This gear turns a finger or thumb joint of a robot hand, at a reduction of 23. Six per hand make 2,400 a year.

Datum is the gear's axis and mid-plane. A hardened, right-handed, single-start worm crosses at 90°, 9 mm away: module 0.5, pitch diameter 6 mm, 7 mm over the thread. The joint shaft has a 14-tooth spline of module 0.3, 4.8 mm over the teeth. At all but the thumb's swing, sleeves of 5.97 mm diameter slide over the shaft from both sides and end 1.7 mm from the mid-plane, and bronze bushes face the gear 2.32 mm either side of the mid-plane and must keep it centred on the worm.

The housing pocket is 4.8 mm wide, with inside corners of 2.1 mm radius, and a block in front leaves 6.85 mm of radius. Torque peaks at 2.45 N m, greased. Our smallest gear hob is 30 mm across.

At the peak the teeth carry 2.45 N m / 6 mm = 408 N. Plain teeth would meet the worm at a point, so these are throated: hollowed to a 2.5 mm radius, they wrap the worm and touch it along lines. On about 5 mm of contact I estimate 1,100 MPa, which calls for case-hardened 16MnCr5.

A 23-tooth wheel of module 0.5 would normally stand 8.75 mm from this worm. The teeth are shifted outward by 0.25 mm to suit 9 mm. A 30 mm hob can't enter the throat, so a small ball cutter mills the gaps on five axes, with full round roots.

The toothed face is 3.6 mm wide. Its 13.2 mm rim is bevelled at the edges to clear the pocket's corners. The hub's faces are ground to 4.6 mm, leaving 0.04 mm between the bushes. A recess on each side, 6.1 mm across, centres the wheel on the sleeves until the shaft goes through its broached spline.

CAD program (FreeCAD, mm):

```python
"""Worm wheel."""

import math
import FreeCAD as App
import Part
from FreeCAD import Vector

UP = Vector(0, 0, 1)
SIDES = (1, -1)
SLIP = 0.02
MODULE = 0.5
TEETH = 23
WORM_D = 6
BACKLASH = 0.02
PRESSURE_ANGLE = 20
SHIFT = 0.5  # of the teeth, outward, in modules
WORM_LEAD = math.pi * MODULE  # a lead angle under 5 degrees: with the friction of its thrust face it locks itself
WORM_Y = (MODULE * (TEETH + 2 * SHIFT) + WORM_D) / 2
WHEEL_R = MODULE * (TEETH / 2 + SHIFT + 1)
WHEEL_HALF, WHEEL_HUB_HALF, WHEEL_HUB_D, WHEEL_RECESS_D, WHEEL_WEB = 1.8, 2.3, 8.6, 6.1, 1.7
THROAT_R, RIM_R, RIM_HALF = WORM_D / 2 - MODULE, 6.6, 1.5  # beside its throat the wheel rises to a rim, bevelled to clear the corners of its slot
SPLINE_MODULE = 0.3
SPLINE_TEETH = 14
SPLINE_BORE = 3.9
SHAFT_D = SPLINE_MODULE * (SPLINE_TEETH + 2)


def cylinder(d, a, b):
    """A cylinder about z, from height a to b."""
    return Part.makeCylinder(d / 2, b - a, Vector(0, 0, a))


def turned(profile):
    """Revolves (radius, z) corners about z."""
    points = [Vector(r, 0, z) for r, z in profile]
    return Part.Face(Part.makePolygon(points + points[:1])).revolve(Vector(), UP, 360)


def involutes(module, teeth, root, tip, thick):
    """Teeth between two radii, `thick` on the pitch circle, with one on +x. The root lies inside the base circle."""
    r, angle = module * teeth / 2, math.radians(PRESSURE_ANGLE)
    base = r * math.cos(angle)
    radii = base, (base + tip) / 2, tip

    def flank(radius, k, side):
        a = math.acos(min(base / radius, 1))
        turn = 2 * math.pi * k / teeth + side * (thick / (2 * r) + math.tan(angle) - angle - math.tan(a) + a)
        return Vector(radius * math.cos(turn), radius * math.sin(turn), 0)

    edges = []
    for k in range(teeth):
        rising = [flank(q, k, -1) for q in radii]
        falling = [flank(q, k, 1) for q in radii[::-1]]
        edges += [
            Part.makeLine(flank(root, k, -1), rising[0]),
            Part.Arc(*rising).toShape(),
            Part.makeLine(rising[-1], falling[0]),
            Part.Arc(*falling).toShape(),
            Part.makeLine(falling[-1], flank(root, k, 1)),
            Part.makeLine(flank(root, k, 1), flank(root, k + 1, -1)),
        ]
    return Part.Face(Part.Wire(edges))


def spline_through(points):
    curve = Part.BSplineCurve()
    curve.interpolate(Points=points, Parameters=[float(i) for i in range(len(points))])
    return curve.toShape()


def tooth_gaps(wheel, teeth, centres):
    """Cuts a wheel about z, with a tooth on +x. Each gap is what the right-handed worm's thread sweeps as the two turn together, with backlash and a full round root."""
    r, rise, angle = MODULE * teeth / 2, MODULE / 2, math.radians(PRESSURE_ANGLE)
    crest, crest_half = WORM_D / 2 + MODULE, WORM_LEAD / 4 + BACKLASH / 2 - MODULE * math.tan(angle)
    root_r = crest_half / math.cos(angle)
    root = [(crest + root_r * (math.sin(a) - math.sin(angle)), root_r * math.cos(a), a) for a in (angle, angle / 2 + math.pi / 4, math.pi / 2)]

    def touch(z, side, radius, half, slope):
        """Where the wheel is met, at height z, by the point of the thread that has this radius, half width and slope."""
        wrap = math.asin(z / radius)
        x = centres - radius * math.cos(wrap)
        y = (r - x) / (side * math.tan(slope) * math.cos(wrap) + rise * z / radius ** 2)
        turn = App.Rotation(UP, math.degrees((side * half + rise * wrap - y) / r))
        return turn.multVec(Vector(x, y, z))

    def gap_section(z):
        depths = [(crest - math.hypot(THROAT_R, z)) * k / 4 for k in range(4, -1, -1)]
        flank = [(crest - depth, crest_half + depth * math.tan(angle), angle) for depth in depths]
        left = [touch(z, 1, *p) for p in flank]
        right = [touch(z, -1, *p) for p in flank[::-1]]
        floor = [touch(z, 1, *p) for p in root[:-1]] + [touch(z, -1, *p) for p in root[::-1]]
        return Part.Wire([spline_through(points) for points in (left, floor, right)] + [Part.makeLine(right[-1], left[0])])

    gap = Part.makeLoft([gap_section((WHEEL_HALF + 0.1) * k / 3) for k in range(-3, 4)], True, False, False, 8)
    return wheel.cut([gap.rotated(Vector(), UP, (180 + 360 * k) / teeth) for k in range(teeth)])


def spline_hole():
    return involutes(SPLINE_MODULE, SPLINE_TEETH, SPLINE_BORE / 2, SHAFT_D / 2 + SLIP, math.pi * SPLINE_MODULE / 2 + SLIP)


WHEEL_RIM = [(WHEEL_R, WHEEL_HALF), (RIM_R, RIM_HALF)]

wheel = turned([(0, -WHEEL_HALF), *((r, -z) for r, z in WHEEL_RIM), *WHEEL_RIM[::-1], (0, WHEEL_HALF)])
wheel = wheel.cut(Part.makeTorus(WORM_Y, THROAT_R))
wheel = wheel.rotated(Vector(), UP, 180)  # the seam of its round faces falls in a tooth gap
wheel = tooth_gaps(wheel, TEETH, WORM_Y)
wheel = wheel.fuse(cylinder(WHEEL_HUB_D, -WHEEL_HUB_HALF, WHEEL_HUB_HALF))
for s in SIDES:  # the journal sleeves centre it in these until the shaft is in
    wheel = wheel.cut(cylinder(WHEEL_RECESS_D, *sorted((s * WHEEL_WEB, s * WHEEL_HUB_HALF))))
hole = spline_hole().translated(Vector(0, 0, -WHEEL_HUB_HALF)).extrude(UP * (2 * WHEEL_HUB_HALF))
wheel = wheel.cut(hole)

result = wheel
Part.show(result)
```
